A child swings a toy robot's arm by hand, and this spring must make it click every 10 degrees and hold an 18 g arm, which pulls with about 7 mN m at the shoulder. It works on a toothed wheel on the shoulder axis, 17 mm across with vee teeth 0.7 mm deep, which lies 30.4 to 34.0 mm from the robot's centre plane, and it mounts on a flat seat 9.3 mm behind that axis, with a 1.8 mm locating peg 11 mm and a 2.3 mm screw (4.4 mm head) 15.5 mm from the centre plane, both level with the axis. It stays loaded for years in a dry, closed body, and 200,000 are needed a year, two in each robot.

Spring and nose are one piece of moulded acetal: it flexes repeatedly, slides on the wheel without grease, and needs no separate follower.

The leaf is 5 mm wide and 1.5 mm thick, and bends over about 14 mm between screw head and nose. That gives 2,700 x 5 x 1.5³ / (4 x 14³) = 4.15 N/mm. The nose is a 90 degree vee, 1.73 mm high with a 0.3 mm tip radius, so it presses in the valleys with about 0.33 mm of bend and rides over the tips with 0.93 mm.

At the tip it pushes with 3.86 N. On a flank slope of 0.9 at 8.5 mm radius that holds 29.5 mN m, four times the arm's pull. The stress at the root is 3 x 2,700 x 1.5 x 0.93 / (2 x 14²) = 29 MPa. Acetal creeps under lasting load, so the resting bend is kept small. The peg's hole stops the leaf from turning about its one screw.

CAD program (build123d, mm):

```python
"""Detent leaf. Its nose is drawn LEAF_PRELOAD into the wheel's teeth.

X runs outward from the robot's centre plane, Y = 0 is level with the shoulder axis, and Z runs from the seat toward that axis.
"""

import math
from build123d import *

FINE_DRAFT = 0.6
CLEAR_D = 2.6
DETENT_R = 8.5
DETENT_DEPTH = 0.7
LEAF_DEPTH, LEAF_THICK, LEAF_WIDTH, LEAF_PRELOAD = 9.3, 1.5, 5, 0.35
LEAF_PEG_X, LEAF_SCREW_X, LEAF_NOSE_X = 11, 15.5, (30.5, 33.7)


def slope(degrees):
    return math.tan(math.radians(degrees))


def rect(x0, x1, y0, y1, radius=0):
    return [(x0, y0, radius), (x1, y0, radius), (x1, y1, radius), (x0, y1, radius)]


def outline(corners, z=0, inset=0):
    """A closed wire of lines and arcs at height z, moved inward by inset."""
    points = [Vector(c[0], c[1], z) for c in corners]
    ways = [(b - a).normalized() for a, b in zip(points, points[1:] + points[:1])]
    hand = math.copysign(1, sum(a.cross(b).Z for a, b in zip(points, points[1:] + points[:1])))
    runs = []
    for corner, point, before, after in zip(corners, points, ways[-1:] + ways, ways):
        point = point + Vector(0, 0, hand).cross(before + after) * (inset / (1 + before.dot(after)))
        if len(corner) < 3 or not corner[2]:
            runs.append([point])
            continue
        turn = math.atan2(before.cross(after).Z, before.dot(after))
        radius = max(corner[2] - inset * math.copysign(1, turn * hand), 0.3)
        reach, sag = radius * math.tan(abs(turn) / 2), radius * (1 / math.cos(turn / 2) - 1)
        runs.append([point - before * reach, point + (after - before).normalized() * sag, point + after * reach])
    edges = []
    for run, following in zip(runs, runs[1:] + runs[:1]):
        edges += [Edge.make_three_point_arc(*run)] if len(run) > 1 else []
        edges.append(Edge.make_line(run[-1], following[0]))
    return Wire(edges)


def stepped(corners, levels):
    """An outline drawn through levels of (z, inset)."""
    return Solid.make_loft([outline(corners, z, inset) for z, inset in levels], ruled=True)


def prism(corners, z0, z1, inset=0, draft=FINE_DRAFT):
    """An outline drawn from z0 to z1, narrowing by the draft."""
    if not draft:
        return Solid.extrude(Face(outline(corners, z0, inset)), (0, 0, z1 - z0))
    return stepped(corners, [(z0, inset), (z1, inset + abs(z1 - z0) * slope(draft))])


def plate(corners, z0, z1, inset=0):
    return prism(corners, z0, z1, inset, 0)


def peg(at, d, z0, z1, draft=FINE_DRAFT):
    """A round boss or core pin from its root z0 to its tip z1, where it is d across."""
    plane = Plane((*at, z0), x_dir=(1, 0, 0), z_dir=(0, 0, z1 - z0))
    if not draft:
        return Solid.make_cylinder(d / 2, abs(z1 - z0), plane)
    return Solid.make_cone(d / 2 + abs(z1 - z0) * slope(draft), d / 2, abs(z1 - z0), plane)


def rod(at, d, z0, z1):
    return peg(at, d, z0, z1, 0)


nose = LEAF_DEPTH - DETENT_R + DETENT_DEPTH + LEAF_PRELOAD
with BuildPart() as part:
    add(plate(rect(LEAF_PEG_X - 2.2, LEAF_NOSE_X[1], -LEAF_WIDTH / 2, LEAF_WIDTH / 2, 0.5), -LEAF_THICK, 0))
    add(Plane.YZ * plate([(-nose, 0), (nose, 0), (0, nose, 0.3)], LEAF_NOSE_X[0], LEAF_NOSE_X[1] - 0.5))
    add([rod((LEAF_SCREW_X, 0), CLEAR_D - 0.1, -2, 1), rod((LEAF_PEG_X, 0), 1.95, -2, 1)], mode=Mode.SUBTRACT)

result = part.part
```
